The front end of an underwater battery pod needs a sealed closure for 1 MPa and rough handling, 6,000 a year. The pod is a 55 mm square tube with 18 mm corners; from its end face the bore is 52 mm square for 7.5 mm, then tapers to a 51 mm sealing land that ends at 19.5, and countersunk holes for 2.5 mm screws pass through two opposite sides 4.5 mm in. To unlock, the pod slides 8 mm forward under a hull whose roof clears the tube by 0.4 mm, starts to fall 16 mm ahead of the end face and drops 24 mm over the next 40; inside, a foam cushion for the cells needs a surface to bear on 19 mm in.

Water presses the closure in with about 2.4 kN, so the two side screws only hold it in air. I mould it in glass-filled nylon, which can't corrode and takes knocks.

Outside, a dome 24 mm long narrows to 0.3 of the tube's width. A square end of that length would hit the falling roof when the pod slides forward. Inside the tube, a stepped spigot 19 mm long follows both bores and ends against the cushion.

Two grooves for 2 mm O-rings are milled after moulding, because a parting line across them would leak. Their floors lie 1.6 mm below the tube's land, a 20 % squeeze, which is about 1.5 mm from the spigot's own face; both lie beyond the screws. Ribs inside thicken the wall where the screws bite.

The spigot's wall is about 3.5 mm, but under the grooves it drops to 1.7 mm. That is the section to prove in a pressure test.

The model, in build123d:

```python
"""Pack nose."""

import math
from build123d import *

SIDES = (1, -1)  # port, starboard
DRAFT = 1.0
PACK_W = 55
PACK_R = 18
PACK_WALL = 2.3
PACK_SEAT = 51
PACK_RELIEF = 52
PACK_RELIEF_L = 7.5
PACK_NOSE = [(0, 1), (7, 0.96), (14, 0.84), (20, 0.62), (24, 0.3)]  # length, part of the full width
PACK_CAP_WALL, PACK_SPIGOT_L, PACK_SCREW_AT, PACK_GROOVES, PACK_GROOVE = 3.2, 19, 4.5, (9.6, 14), (2.7, 1.6)  # a groove: width, depth from the land
PACK_PILOT = 2
PACK_PILOT_L = 7.5


def tan(angle):
    return math.tan(math.radians(angle))


def sin(angle):
    return math.sin(math.radians(angle))


def cos(angle):
    return math.cos(math.radians(angle))


def peg(d, z0, z1, x=0, y=0, draft=DRAFT):
    """A round pin, d across at z0, that narrows towards z1 (or widens, if the draft is negative)."""
    foot, high = Plane((x, y, z0), z_dir=(0, 0, z1 - z0)), abs(z1 - z0)
    return Solid.make_cone(d / 2, d / 2 - high * tan(draft), high, foot) if draft else Solid.make_cylinder(d / 2, high, foot)


def pad(w, h, r, z0, z1, x=0, y=0, draft=DRAFT):
    """A rounded rectangle, w by h at z0, that narrows towards z1."""
    less = abs(z1 - z0) * tan(draft)
    with BuildPart() as block:
        for z, k in ((z0, 0), (z1, less)) if draft else ((z0, 0),):
            with BuildSketch(Plane((x, y, z))):
                RectangleRounded(w - 2 * k, h - 2 * k, max(r - k, 0.2))
        loft(ruled=True) if draft else extrude(amount=z1 - z0)
    return block.part.solid()


def radial(angle, r, z):
    """A frame on a circle about z, whose own z points outward."""
    return Plane((r * cos(angle), r * sin(angle), z), (0, 0, 1), (cos(angle), sin(angle), 0))


PACK_BORE = PACK_W - 2 * PACK_WALL


def square(less, z0, z1, draft=0.0, across=PACK_BORE):
    """The pod's bore, or one of its steps, less a margin all round."""
    side = across - 2 * less
    return pad(side, side, PACK_R - (PACK_W - side) / 2, z0, z1, draft=draft)


def pack_dome(rows, drop, depth):
    """A cap's dome on z = 0, whose tip may lie lower than the pod's axis."""
    long = rows[-1][0]
    with BuildPart() as dome:
        for z, k in rows:
            less = depth * (1.3 - 0.9 * (z / long) ** 2)
            with BuildSketch(Plane((0, drop * (z / long) ** 2, z * (1 - depth / long)))):
                RectangleRounded(PACK_W * k - 2 * less, PACK_W * k - 2 * less, PACK_R * k + (1 - k) * 7 * k - less)
        loft()
    return dome.part.solid()


def pack_cap(rows, drop, machined, *bosses):
    """A dome with a stepped spigot that seals twice in the tube. The grooves are cut after moulding, so that no parting line crosses them."""
    (wide, deep), end = PACK_GROOVE, -PACK_SPIGOT_L
    inner = (PACK_W - PACK_SEAT) / 2 + 1.5
    with BuildPart() as cap:
        add([pack_dome(rows, drop, 0), square(0.1, 0, 0.3 - PACK_RELIEF_L, 0.6, PACK_RELIEF), square(0.05, 0.3 - PACK_RELIEF_L, end + 1, 0.6, PACK_SEAT), square(0.17, end + 1, end, 25, PACK_SEAT)])
        room = pack_dome(rows, drop, PACK_CAP_WALL) & square(inner, 0, 40, 0.6, PACK_SEAT)
        ribs = [pad(16, 4.5, 1.5, end - 1, 30, s * (PACK_SEAT / 2 - 1.9), draft=-0.6) for s in SIDES]
        add([room.cut(*ribs, *bosses), square(inner, 0, end, -0.6, PACK_SEAT).cut(*ribs)], mode=Mode.SUBTRACT)
        if machined:
            add([square(0, -at, -at - wide, 0, PACK_SEAT).cut(square(deep, -at, -at - wide, 0, PACK_SEAT)) for at in PACK_GROOVES], mode=Mode.SUBTRACT)
            add([radial(a, PACK_RELIEF / 2, -PACK_SCREW_AT) * peg(PACK_PILOT, 0, -PACK_PILOT_L, draft=0) for a in (0, 180)], mode=Mode.SUBTRACT)
    return cap.part


machined = True

result = pack_cap(PACK_NOSE, 0, machined)
```
